We need the pressure body of a fire nozzle, 300 a year. A sleeve slides on its outside to change jet into fog. The datum is the front face of the inlet piece; "ahead" means downstream.

- Inlet piece: M68 × 1.5 thread from 21 to 10 mm behind, then a 65 mm nose with an O-ring. A nut ends 24 mm behind; stay clear of it.
- Seat ring: M82 × 1.5 thread, 105 to 114.5 mm ahead; its flange lands at 117 mm.
- Sleeve: 93.6 mm bore. Its rear edge travels from 36 to 61 mm ahead. It must not touch metal. A PTFE strip, 6 × 1.5 mm, and an 88.5 × 3 mm O-ring are supplied; the seat ring carries a second strip.
- Actuator: saddle of 46.5 mm radius, held by two M4 screws 15 mm behind, 22° either side of its centre. It pushes with 750 N, 80 mm off the axis.
- 16 bar, gritty water.

Both threads, the seal bore and the sliding seats have to be concentric, so the barrel is turned from 6061 bar.

The outside is 93 mm, which fits the saddle and leaves 0.3 mm to the sleeve all round. The strip's groove is centred 65 mm ahead, so the sleeve covers it even when fully forward. Its 90.45 mm floor gives 0.15 mm of play over the strip before the sleeve is hard-coated. The O-ring groove, 95 mm ahead, squeezes its 3 mm cord to 2.4 mm.

The bore opens from 56 to 78 mm to slow the water. The thinnest wall, 5.25 mm behind the front thread, sees 1.6 × 41/5.25 = 13 MPa at 16 bar.

At the rear the smaller thread leaves 12.5 mm of wall. The two M4 holes can therefore be blind, with about 2 mm left under their points, and need no seal.

The model, in build123d:

```python
"""Barrel; z runs downstream along its axis, and the datum, the front face of the inlet piece, lies at z = 155."""

from typing import NamedTuple
from build123d import *

X = Vector(1, 0, 0)
Z = Vector(0, 0, 1)
CUT = Mode.SUBTRACT
EDGE_BREAK, GROOVE_BREAK = 0.5, 0.2  # on cut rims, and on the mouths of turned grooves
NUT_D = 83
NUT_FRONT = 131
WEB_FRONT = 155
WEB_THREAD = 68
WEB_BORE = 56
BARREL_D = 93
BARREL_FRONT = 272
BARREL_SEAL = 250
SEAT_THREAD = 82
GUIDE_BANDS, GUIDE_WIDTH, GUIDE_THICK, SLEEVE_PLAY = (220, 278), 6, 1.5, 0.6  # the sleeve rides on two PTFE bands and touches no metal
GUIDE_PLAY = 0.15  # over the bands, before the hard coat takes its share
ACTUATOR_ROLL = 30
ACTUATOR_AT = 152
EAR_ANGLE = 22
EAR_THICK = 5
EAR_AT = -12
COARSE = {3: 0.5, 4: 0.7, 5: 0.8, 6: 1, 8: 1.25, 10: 1.5, 12: 1.75}


def frame(origin, z=Z, x=None):
    return Location(Plane(origin, x_dir=x, z_dir=z))


def outline(points, on=Plane.XY):
    """A closed sketch; a point's third number chamfers that corner, or rounds it if negative."""
    with BuildSketch(on) as sketch:
        Polygon(*[p[:2] for p in points], align=None)
        for u, v, size in (p for p in points if len(p) == 3):
            corner = sketch.vertices().sort_by_distance((u, v, 0))[0]
            chamfer(corner, size) if size > 0 else fillet(corner, -size)
    return sketch.sketch


def turn(points, at=Location(), mode=Mode.ADD):
    """Revolves a half section of (diameter, height) points about the z axis of at."""
    revolve(at * outline([(p[0] / 2, *p[1:]) for p in points], Plane.XZ), Axis.Z.located(at), mode=mode)


def groove(d, floor, middle, width, *edge):
    """Four points of a half section; a negative width gives them from the top down, and edge breaks the mouth."""
    return [(d, middle - width / 2, *edge), (floor, middle - width / 2), (floor, middle + width / 2), (d, middle + width / 2, *edge)]


class Drilled(NamedTuple):
    at: Vector
    along: Vector
    d: float
    depth: float  # to the end of the full diameter
    thread: float = 0  # depth of the thread
    pitch: float = 0
    sunk: float = 0  # countersink's diameter
    reamed: bool = False
    flat: bool = False  # by a flat-bottom drill

    @property
    def core(self):
        return self.d - self.pitch

    def seen(self, place):
        return self._replace(at=(place * Pos(self.at)).position, along=(place * Pos(self.along)).position - place.position)


def drilled(at, along, d, depth, **more):
    return Drilled(Vector(at), Vector(along), d, depth, **more)


def tapped(at, along, d, thread, pitch=None):
    pitch = pitch or COARSE[d]
    return drilled(at, along, d, thread + 3 * pitch, thread=thread, pitch=pitch)


def drill(holes):
    for hole in holes:
        mouth = [(hole.d, -hole.thread), (hole.core, -hole.thread)] if hole.thread else []
        top = [(hole.sunk, 0.5), (hole.sunk, 0), (hole.d, (hole.d - hole.sunk) / 2)] if hole.sunk else [(hole.d, 0.5)]
        point = [(hole.core, -hole.depth), (0, -hole.depth - (0 if hole.flat else 0.3 * hole.core))]
        turn([(0, 0.5), *top, *mouth, *point], frame(hole.at, -hole.along), CUT)


class Thread(NamedTuple):
    male: bool
    d: float
    pitch: float
    start: float
    end: float
    axis: Location = Location()
    flanks: int = 60


def rolled(angle):
    """Turned about the z axis, from +x toward -y."""
    return Rot(0, 0, -angle)


WEB_NOSE = 65
BARREL_BACK, BARREL_BORE, SLEEVE_BORE = NUT_FRONT + 0.3, 78, BARREL_D + SLEEVE_PLAY
GUIDE_FLOOR, GUIDE_GROOVE = SLEEVE_BORE - 2 * GUIDE_THICK - GUIDE_PLAY, GUIDE_WIDTH + 0.2
BARREL_THREADS = [Thread(False, WEB_THREAD, 1.5, BARREL_BACK, WEB_FRONT - 10), Thread(False, SEAT_THREAD, 1.5, BARREL_FRONT, BARREL_FRONT - 13)]
EAR_PLACES = [(rolled(ACTUATOR_ROLL + side * EAR_ANGLE) * frame((BARREL_D / 2 + EAR_THICK, 0, ACTUATOR_AT + EAR_AT), X)) for side in (1, -1)]
BARREL_HOLES = [tapped((0, 0, -EAR_THICK), -Z, 4, 7.5).seen(place) for place in EAR_PLACES]

rear, front = BARREL_THREADS
with BuildPart() as part:
    turn([(WEB_THREAD, BARREL_BACK, 0.5), (NUT_D, BARREL_BACK), (BARREL_D, BARREL_BACK + 1.5, EDGE_BREAK), *groove(BARREL_D, GUIDE_FLOOR, GUIDE_BANDS[0], GUIDE_GROOVE, GROOVE_BREAK),
          *groove(BARREL_D, SLEEVE_BORE - 4.8, BARREL_SEAL, 4, GROOVE_BREAK), (BARREL_D, BARREL_FRONT, 0.5), (SEAT_THREAD, BARREL_FRONT, 0.5),
          (SEAT_THREAD, front.end), (SEAT_THREAD + 0.5, front.end), (SEAT_THREAD + 0.5, front.end - 3), (BARREL_BORE, front.end - 3), (BARREL_BORE, WEB_FRONT + 20), (WEB_BORE, WEB_FRONT + 4), (WEB_BORE, WEB_FRONT),
          (WEB_NOSE + 0.1, WEB_FRONT), (WEB_NOSE + 0.1, rear.end + 2.5, 0.5), (WEB_THREAD + 0.5, rear.end + 2.5), (WEB_THREAD + 0.5, rear.end), (WEB_THREAD, rear.end)])
    drill(BARREL_HOLES)

result = part.part
```
